This part lifts a robot's tool shaft: it joins a ball nut, a rail block and the shaft's bearings. Measure from the screw's axis, x toward the shaft, z up from the nut's flange.

The nut's body is 22 mm across and 25 mm long, and its flange, below, has four M3 threads on a 30 mm circle at 60°, 120°, 240° and 300°. The nut must be free to find its place by 0.3 mm all round. The shaft's axis is at x 53; two 8 x 22 x 7 mm angular contact bearings sit there, under a 31 mm square retainer with M3 screws 22 mm apart. The rail block's face is at x -16, with M3 threads at y ±7.5 and z 28.5 and 44.5.

The shaft bears 45 N in work, and 135 N against its top stop. Low weight helps the lift. Build 300 a year.

The shaft's force acts 53 mm ahead of the screw: 2.4 N m in work, 7.2 N m at the stop. The carriage must pass that into the rail block without tilting. I mill it from 6061 bar. The nut is loose in its bore and is squared by its flange, so I finish the underside first, then cut the bearing seat and the rail block's face with the part standing on it: that keeps screw, shaft and rail parallel.

The body is a 20 mm plate, 40 mm wide at the nut and 32 at the shaft. A 3 mm tab rises to 49 mm for the block's four screws. Alone it would bend and let the shaft move by about 0.2 mm at 45 N, so two 3.5 mm cheeks run 15 mm forward from it.

The nut's bore is 22.6 mm, which leaves 0.3 mm all round. The nut's screws must leave as much: in the usual 3.4 mm holes they would stop it at 0.2 mm, 0.1 mm short, so these four holes are 3.6 mm. Their counterbores are 6.3 mm, since the 5.5 mm heads would have only 0.25 mm all round in the usual 6 mm. The bearing seat is 13.4 mm deep for a 14 mm pair, so the retainer always clamps the rings. A window of 18 x 20 mm between the two bores saves 18 g.

CAD program (build123d, mm):

```python
"""Carriage."""

import math
from build123d import *

def polar(radius, *angles, x=0.0, y=0.0):
    return [(x + radius * math.cos(math.radians(a)), y + radius * math.sin(math.radians(a))) for a in angles]


def corners(dx, dy, x=0.0, y=0.0):
    return [(x - dx, y - dy), (x + dx, y - dy), (x + dx, y + dy), (x - dx, y + dy)]


OUTER_REACH = 109
PITCH = {2: 0.4, 2.5: 0.45, 3: 0.5, 4: 0.7, 5: 0.8, 6: 1}
TAP_DRILL = {2: 1.6, 2.5: 2.05, 3: 2.5, 4: 3.3, 5: 4.2, 6: 5}
CLEAR = {2: 2.4, 2.5: 2.9, 3: 3.4, 4: 4.5, 5: 5.5, 6: 6.6}
COUNTERBORE = {2.5: 5, 3: 6, 4: 8, 6: 11}
LEAD_IN = 0.3
SCREW_X = 56
BLOCK_L = 50
THRUST_D = 22
THRUST_W = 7
THRUST_LIP_D = 18
THRUST_NIP = 0.6  # even a pair that is 0.5 under its width stands proud of its seat, so that the retainer clamps it
THRUST_DEPTH = 2 * THRUST_W - THRUST_NIP
RETAINER_HOLES = corners(11, 11)
RETAINER_TAP = 7.5
RAIL_GROOVE = 0.5
SHIM_T = 0.5
SLIDER_H = 10
SLIDER_AT = 36.5
SLIDER_HOLES = corners(7.5, 8)
UPRIGHT_X = SCREW_X - BLOCK_L / 2 - SHIM_T
CARRIAGE_T = 20
CARRIAGE_W = 40
CARRIAGE_NOSE_W = 32
CARRIAGE_R = 5
CARRIAGE_REAR, SPLINE_X = UPRIGHT_X - RAIL_GROOVE + SLIDER_H - SCREW_X, OUTER_REACH - SCREW_X
TAB_T, TAB_TOP, CHEEK_T, CHEEK_END, CHEEK_R = 3, 49, 3.5, 2, 5.5  # two cheeks carry the tool's moment into the slider
CARRIAGE_WINDOW, CARRIAGE_SINK, NUT_FLOAT = (18, 20), 4.5, 0.6  # the ball nut finds its own place in its bore
BALL_NUT_D = 22
BALL_NUT_HOLES = polar(15, 60, 120, 240, 300)
NUT_SCREW_CLEAR, NUT_SCREW_BORE = 3 + NUT_FLOAT, 6.3  # the nut's M3 screws and their heads let it float as far as its bore does


def face_at(z, down=False):
    """The plane of a face that looks up or down, with x and y as in the piece."""
    return lambda spots: [Plane((x, y, z), z_dir=(0, 0, -1 if down else 1)) for x, y in spots]


def slab(x0, x1, y0, y1, z0, z1, mode=Mode.ADD):
    with Locations(((x0 + x1) / 2, (y0 + y1) / 2, (z0 + z1) / 2)):
        Box(abs(x1 - x0), abs(y1 - y0), abs(z1 - z0), mode=mode)


def raised(sketch, z0, z1, mode=Mode.ADD):
    extrude(Plane.XY.offset(z0) * sketch, z1 - z0, dir=(0, 0, 1), mode=mode)


def holes(planes, d, depth, lead=0.0):
    """Holes that go into the planes, with a lead-in chamfer."""
    with Locations(*planes):
        Cylinder(d / 2, depth, align=(Align.CENTER, Align.CENTER, Align.MAX), mode=Mode.SUBTRACT)
        if lead:
            Cone(d / 2, d / 2 + lead, lead, align=(Align.CENTER, Align.CENTER, Align.MAX), mode=Mode.SUBTRACT)


def core_depth(size, depth):
    """How deep the tap drill goes under a blind thread."""
    return depth + 3 * PITCH[size]


def tapped(planes, size, depth):
    holes(planes, size, depth)
    holes(planes, TAP_DRILL[size], core_depth(size, depth))


def rounded(length, width, radius, x=0.0, y=0.0):
    with BuildSketch() as outline:
        with Locations((x, y)):
            RectangleRounded(length, width, radius)
    return outline.sketch


AXIS = [(0, 0)]


def shifted(spots, dx):
    return [(x + dx, y) for x, y in spots]


def thrust_seat(top, at):
    """Seat for a pair of angular contact bearings, with the threads for their retainer."""
    holes(face_at(top)([(at, 0)]), THRUST_LIP_D, top)
    holes(face_at(top)([(at, 0)]), THRUST_D, THRUST_DEPTH, LEAD_IN)
    tapped(face_at(top)(shifted(RETAINER_HOLES, at)), 3, RETAINER_TAP)


def carriage_outline():
    front = SPLINE_X + CARRIAGE_NOSE_W / 2
    side = [(CARRIAGE_REAR, CARRIAGE_W / 2), (BALL_NUT_D / 2 + 2, CARRIAGE_W / 2), (SPLINE_X - CARRIAGE_NOSE_W / 2, CARRIAGE_NOSE_W / 2), (front, CARRIAGE_NOSE_W / 2)]
    with BuildSketch() as outline:
        Polygon(*[(x, -y) for x, y in side], *side[::-1], align=None)
        fillet(outline.vertices().group_by(Axis.X)[-1], CARRIAGE_R)
    return outline.sketch


def carriage_window():
    return rounded(*CARRIAGE_WINDOW, 5.5, SPLINE_X / 2)


def cheek_pocket():
    """The room between the cheeks, which is open toward the spline."""
    width = CARRIAGE_W - 2 * CHEEK_T
    return rounded(width, width, CHEEK_R, CARRIAGE_REAR + TAB_T + width / 2)


top = face_at(CARRIAGE_T)
with BuildPart() as carriage:
    raised(carriage_outline(), 0, CARRIAGE_T)
    slab(CARRIAGE_REAR, CHEEK_END, -CARRIAGE_W / 2, CARRIAGE_W / 2, CARRIAGE_T, TAB_TOP)
    raised(cheek_pocket(), CARRIAGE_T, TAB_TOP, Mode.SUBTRACT)
    raised(carriage_window(), 0, CARRIAGE_T, Mode.SUBTRACT)
    holes(face_at(0, down=True)(AXIS), BALL_NUT_D + NUT_FLOAT, CARRIAGE_T, LEAD_IN)
    holes(top(BALL_NUT_HOLES), NUT_SCREW_CLEAR, CARRIAGE_T)
    holes(top(BALL_NUT_HOLES), NUT_SCREW_BORE, CARRIAGE_SINK)
    thrust_seat(CARRIAGE_T, SPLINE_X)
    holes([Plane((CARRIAGE_REAR, y, SLIDER_AT + z), z_dir=(-1, 0, 0)) for y, z in SLIDER_HOLES], CLEAR[3], TAB_T)

result = carriage.part
```
